- The 2.4 GHz aerial of a toy aircraft's radio, soldered to its circuit board. The link should hold at 25 m.
- Datum: board's underside at the aircraft's middle, mm.
- Board: 0.8 thick, with a 0.7 hole at (-15, 7). Its edge along y = 7 is at x -23.7. A finger of it, 4 wide about y = 0, carries a lamp's copper out to x -34.5.
- Cover's underside: z 3.3. The cover's side wall begins near x -40.
- Beside the way out: a 1.4 post at (-19.4, 5) and a 2.9 screw boss at (-36, 11).
- 200,000 a year; the toy is cheap and gets knocked about.

A plain wire is the cheapest aerial, and the room decides how it lies. A quarter wave at 2.45 GHz is 300 / 2.45 / 4 = 30.6 mm in free air, while only 3.3 mm is free above the board's underside. So the wire rises, bends once and runs outward.

It is 0.5 mm copper, bent at 1 mm radius. The level leg lies at z 2.7, which leaves 0.35 mm under the cover. It runs to x -39.5, so more than half of it lies beyond the board's edge, with no copper under it to screen it. The lamp's finger still runs beside it as far as x -34.5, 4.75 mm away, and may cost some reach. On its way it clears both post and boss by more than 1 mm.

The whole wire is about 27 mm long. That is short of the free-air figure, but the plastic close around it makes it act longer. The reach is to be tested.

The part in CadQuery (millimetres):

```python
"""Aerial. The origin is the middle of its hole, at the board's underside: (-15, 7, 0) from the brief's datum."""

import cadquery as cq

AERIAL_D = 0.5
AERIAL_H = 2.7
AERIAL_L = 24.5
BEND_R = 1


def level(z):
    return cq.Workplane("XY", origin=(0, 0, z))


path = (
    cq.Workplane("XZ")
    .moveTo(0, -0.5)
    .lineTo(0, AERIAL_H - BEND_R)
    .tangentArcPoint((-BEND_R, AERIAL_H), relative=False)
    .lineTo(-AERIAL_L, AERIAL_H)
    .wire()
)

aerial = level(-0.5).circle(AERIAL_D / 2).sweep(path)

result = aerial
```
